In our generator's pull starter, two of these connect the rope reel to the engine and let go when it fires. That makes 60,000 a year.

Each swings on an 8 mm post, 19 mm from the crank's axis, in a space 6.5 mm high between the reel and a friction plate. At rest it must stay inside a steel cup of 33 mm inner radius. Swung out 30° to its stop, it must catch the edge of a notch in the cup's wall, which is 1.52 mm thick. The notch is 22 mm wide, and its sides run parallel to the radius through its middle.

The friction plate does the swinging. It is 1.21 mm thick, with a slot 3.3 mm wide. At rest the slot's inner end is 12 mm from the post's centre, square to the line from crank to post.

The crank resists with up to 20 N·m, shared by the pair. Starts are sudden, and there is a little oil and dust.

20 N·m at the cup's wall is about 590 N, so roughly 300 N for each pawl, pushed against a thin edge. That calls for steel. The shape is flat with one small pin, so it can be pressed and sintered to size with no machining.

The body is 6 mm thick, which leaves 0.5 mm of freedom in its space. A round boss with an 8.3 mm bore turns on the post, and a 7 mm wide arm reaches 20.5 mm from its centre. At rest the tip is about 30 mm from the crank's axis, clear of the cup. Swung out it reaches nearly 36 mm, across the whole wall.

The tip is cut at 39° so that it meets the notch nearly flat and doesn't ride on a corner. A 3 mm pin, 12 mm from the pivot and 2 mm long, passes through the plate's slot.

The model, in OpenSCAD:

```openscad
/*
Pawl. Swung out, its tip lies flat on the edge of a notch in the cup.

The origin is the post's centre, on the face toward the friction plate;
at rest the crank's axis is at x = -19, y = 0.
*/

$fn = 96;

PAWL_L = 21;
PAWL_W = 7;
PAWL_T = 6;
PAWL_TIP = 39;
PAWL_POST = 8;
PAWL_PIN = 12;

half = PAWL_W / 2;
shoulder = PAWL_W * tan(PAWL_TIP) - PAWL_L;

shoulder_r = 1;
tip_r = 0.5;
eps = 0.01;

// Height of a corner circle's centre above its sharp corner;
// side is -1 at the shoulder, 1 at the tip.
function rise(r, side) = r / cos(PAWL_TIP) + side * r * tan(PAWL_TIP);

module arm() {
    hull() {
        polygon([[-half, 0], [-half, -1], [half, -1], [half, 0]]);
        translate([-half + shoulder_r, shoulder + rise(shoulder_r, -1)])
            circle(r = shoulder_r);
        translate([half - tip_r, -PAWL_L + rise(tip_r, 1)])
            circle(r = tip_r);
    }
}

module bore() {
    circle(r = PAWL_POST / 2 + 0.15);
}

module pin() {
    translate([0, -PAWL_PIN, -2])
        cylinder(h = 2 + eps, d = 3);
}

module pawl() {
    linear_extrude(PAWL_T)
        difference() {
            union() {
                circle(r = PAWL_POST / 2 + 2.75);
                arm();
            }
            bore();
        }
    pin();
}

pawl();
```
